- Links two crossed drives in a humanoid's shoulder: it turns with the pitch drive and holds the roll drive.
- Datum: where both axes cross; x toward the torso, z forward.
- Pitch output: face at x = 55, looking away from the torso. Pilot 25 mm, six M4 on 40 mm, a 3 mm dowel at z = 20.
- Roll drive: slides in from behind against a face at z = 37. Register 70 mm, four M3 on 82.5 mm, flange 89 mm across, body 76 mm across behind it.
- The upper arm turns in front and leaves room up to z = 44.
- A light cover closes the back, with two M3 screws at x = 41, y = ±30.
- Up to 35 N m about either axis; the arm weighs about 4 kg.
- Needed: 20 a year.

Two faces at right angles, close together, call for an L. I mill it in one piece from 7075-T6, because a screwed corner would need room that the drives take up.

The front plate is 5 mm thick and ends at z = 42, 2 mm short of the arm's room. Round the drive it has a 49 mm radius, which covers the flange, and it runs out squarer toward the torso to take the cover's two threads.

The neck is 6 mm thick and 52 mm wide, 1 mm more than the output flange on each side. Its inner face stands at x = 49, 4.5 mm from the roll drive's flange. The M4 heads on that face take 4 mm of this, and are tightened before the roll drive goes in.

The pitch drive's 35 N m twists the front plate where it joins the neck. Over 52 mm of width that is 3 x 35,000 / (52 x 5²) = 81 MPa of shear, which the alloy holds easily.

The part in FreeCAD (millimetres):

```python
"""Shoulder bracket. Turns with the pitch drive and holds the roll drive. X points to the torso and Z forward."""

import math
import FreeCAD as App
import Part
from FreeCAD import Vector

CLEAR = {2: 2.4, 2.5: 2.9, 3: 3.4, 4: 4.5, 5: 5.5, 6: 6.6, 8: 9}
LEAD_IN = 0.4
SMALL = dict(body=76, bolts=(82.5, 3, 4), out=50, out_bolts=(40, 4, 6), pilot=25, dowel=3)
SMALL["register"] = SMALL["body"] - 6
SMALL_PLATE = 5
SHOULDER_R = 49
SHOULDER_NECK = 55
NECK_PLATE = 6
SHOULDER_SEAT = App.Placement(Vector(0, 0, 37), App.Rotation())
SHOULDER_OUT = App.Placement(Vector(SHOULDER_NECK, 0, 0), App.Rotation(Vector(0, 1, 0), -90))
SHOULDER_BOLTS = [(41, -30), (41, 30)]


def at_angle(radius, angle):
    return radius * math.cos(math.radians(angle)), radius * math.sin(math.radians(angle))


def polar(d, count):
    """Evenly spaced places on a circle, half a step off the X axis."""
    return [at_angle(d / 2, 180 / count + 360 * k / count) for k in range(count)]


def belt(wheels, z):
    """The outline of lines and arcs that runs anticlockwise round circles (x, y, radius), at height z."""
    wheels = [(Vector(x, y, z), r) for x, y, r in wheels]
    normals = []
    for (a, ra), (b, rb) in zip(wheels, wheels[1:] + wheels[:1]):
        normals.append(math.atan2((b - a).y, (b - a).x) - math.acos((ra - rb) / (b - a).Length))
    edges = []
    for k, (centre, r) in enumerate(wheels):
        (ahead, r_ahead), come, go = wheels[(k + 1) % len(wheels)], normals[k - 1], normals[k]
        sweep_angle = (go - come) % math.tau
        rays = [Vector(math.cos(t), math.sin(t), 0) for t in (come, come + sweep_angle / 2, go)]
        edges.append(Part.Arc(*[centre + ray * r for ray in rays]).toShape())
        edges.append(Part.LineSegment(centre + rays[2] * r, ahead + rays[2] * r_ahead).toShape())
    return Part.Face(Part.Wire(edges))


def holes(d, depth, on, spots=((0, 0),)):
    axis = on.Rotation.multVec(Vector(0, 0, 1))
    return [Part.makeCylinder(d / 2, depth, on.multVec(Vector(x, y, 0)), axis) for x, y in spots]


def seat(d, depth, on):
    """A bore with a lead-in at its mouth."""
    axis = on.Rotation.multVec(Vector(0, 0, 1))
    return holes(d, depth, on) + [Part.makeCone(d / 2 + LEAD_IN, d / 2, LEAD_IN, on.Base, axis)]


def drive_seat(size, on, plate):
    """What a link has for a drive's housing: the bore for its register and the tapped bolt circle."""
    circle, m, count = size["bolts"]
    return seat(size["register"], plate, on) + holes(m, plate, on, polar(circle, count))


def output_seat(size, on, plate):
    """What a link has for an output flange: pilot bore, dowel hole and bolt circle."""
    circle, m, count = size["out_bolts"]
    return (seat(size["pilot"], plate, on)
            + holes(size["dowel"], plate, on, [(circle / 2, 0)])
            + holes(CLEAR[m], plate, on, polar(circle, count)))


def shoulder_outline(z):
    return belt([(0, 0, SHOULDER_R), (SHOULDER_NECK - 4, -31, 4), (SHOULDER_NECK - 4, 31, 4)], z)


z, half = SHOULDER_SEAT.Base.z, SMALL["out"] / 2 + 1
bracket = shoulder_outline(z).extrude(Vector(0, 0, SMALL_PLATE))
neck = Part.makeBox(NECK_PLATE, 2 * half, z + half, Vector(SHOULDER_NECK - NECK_PLATE, -half, -half))
bracket = bracket.fuse(neck).removeSplitter()

cutters = drive_seat(SMALL, SHOULDER_SEAT, SMALL_PLATE)
cutters += output_seat(SMALL, SHOULDER_OUT, NECK_PLATE)
cutters += holes(3, SMALL_PLATE, SHOULDER_SEAT, SHOULDER_BOLTS)
for cutter in cutters:
    bracket = bracket.cut(cutter)

result = bracket.removeSplitter()
Part.show(result)
```
